A robot's battery lies on foam on the chassis floor and must stay there when the robot is carried on its side or bumps into something. Two of these parts hold it, one near each end.

- Battery: soft-sleeved pack, 165 x 68 x 20 mm, 0.48 kg, its two ends rounded to 9 mm at top and bottom. Its underside is 4 mm above the floor once the foam is pressed from 6 to 4 mm.
- Each part is centred 68 mm from the battery's middle, along its length.
- Fixing: M3 screws from below, through floor holes 45 mm either side of the battery's centre line.
- Movement along the length must be stopped too.
- Free space: 66 mm either side of the centre line, 27 mm above the floor, and 3.5 mm beyond the battery's end. On the floor itself only 1.5 mm is free beyond the end: a side panel's tongue, 1.52 mm thick, starts there.
- Nothing sharp may touch the sleeve.
- 800 a year.

The strap has to hold a soft pack in three directions in little height. I fold it from 1.52 mm 5052 aluminium, laser-cut and then tumbled so that no edge can cut the sleeve.

It is a bridge 24 mm wide. Its underside is 24 mm above the floor, exactly the 4 mm of pressed foam plus the 20 mm pack, so tightening the screws sets the squeeze. Its top is at 25.5 mm, under the 27 mm limit. The legs stand 1.5 mm clear of the pack's sides.

The feet turn outward and carry pressed-in M3 nuts, since the screws come from below and nobody can hold a loose nut there.

A 30 mm wide tongue bends down over the pack's end with a 0.5 mm gap. The two straps face opposite ways, so between them their tongues stop the battery from sliding in either direction.

The model, in CadQuery:

```python
"""Battery strap. z = 0 is the floor and y = 0 the battery's centre line; x = 0 is the strap's own middle, and the battery's near end lies toward +x."""

import cadquery as cq

SKIN_T = 1.52
CLINCH_M3 = 4.2
BATTERY, STRAP_X, STRAP_W, STRAP_FOOT, STRAP_SCREW_Y = (165, 68, 20), 68, 24, 52, 45
PAD_SQUEEZED = 4

top, leg = PAD_SQUEEZED + BATTERY[2], BATTERY[1] / 2 + 1.5
stop = BATTERY[0] / 2 + 0.5 - STRAP_X
bend_in, bend_out = SKIN_T, 2 * SKIN_T  # radii of every fold

# One half of the strap: top, leg and foot
half = (
    cq.Workplane("YZ")
    .moveTo(0, top)
    .lineTo(leg - bend_in, top)
    .tangentArcPoint((leg, top - bend_in), relative=False)
    .lineTo(leg, bend_out)
    .tangentArcPoint((leg + bend_out, 0), relative=False)
    .lineTo(STRAP_FOOT, 0)
    .lineTo(STRAP_FOOT, SKIN_T)
    .lineTo(leg + bend_out, SKIN_T)
    .tangentArcPoint((leg + SKIN_T, bend_out), relative=False)
    .lineTo(leg + SKIN_T, top - bend_in)
    .tangentArcPoint((leg - bend_in, top + SKIN_T), relative=False)
    .lineTo(0, top + SKIN_T)
    .close()
    .extrude(STRAP_W / 2, both=True)
    .edges("|Z and >Y")
    .fillet(3)
)
screw_hole = cq.Workplane("XY").center(0, STRAP_SCREW_Y).circle(CLINCH_M3 / 2).extrude(SKIN_T)
strap = half.cut(screw_hole).mirror("XZ", union=True)

# The top widens toward the stop
root = (
    cq.Workplane("XY", origin=(0, 0, top))
    .polyline([
        (0, -20),
        (STRAP_W / 2, -20),
        (stop - bend_in, -15),
        (stop - bend_in, 15),
        (STRAP_W / 2, 20),
        (0, 20),
    ])
    .close()
    .extrude(SKIN_T)
)

# The stop, folded down over the battery's near end
tab = (
    cq.Workplane("XZ")
    .moveTo(0, top)
    .lineTo(stop - bend_in, top)
    .tangentArcPoint((stop, top - bend_in), relative=False)
    .lineTo(stop, top - 13)
    .lineTo(stop + SKIN_T, top - 13)
    .lineTo(stop + SKIN_T, top - bend_in)
    .tangentArcPoint((stop - bend_in, top + SKIN_T), relative=False)
    .lineTo(0, top + SKIN_T)
    .close()
    .extrude(15, both=True)
    .edges("|X and <Z")
    .fillet(3)
)

result = strap.union(root).union(tab)
```
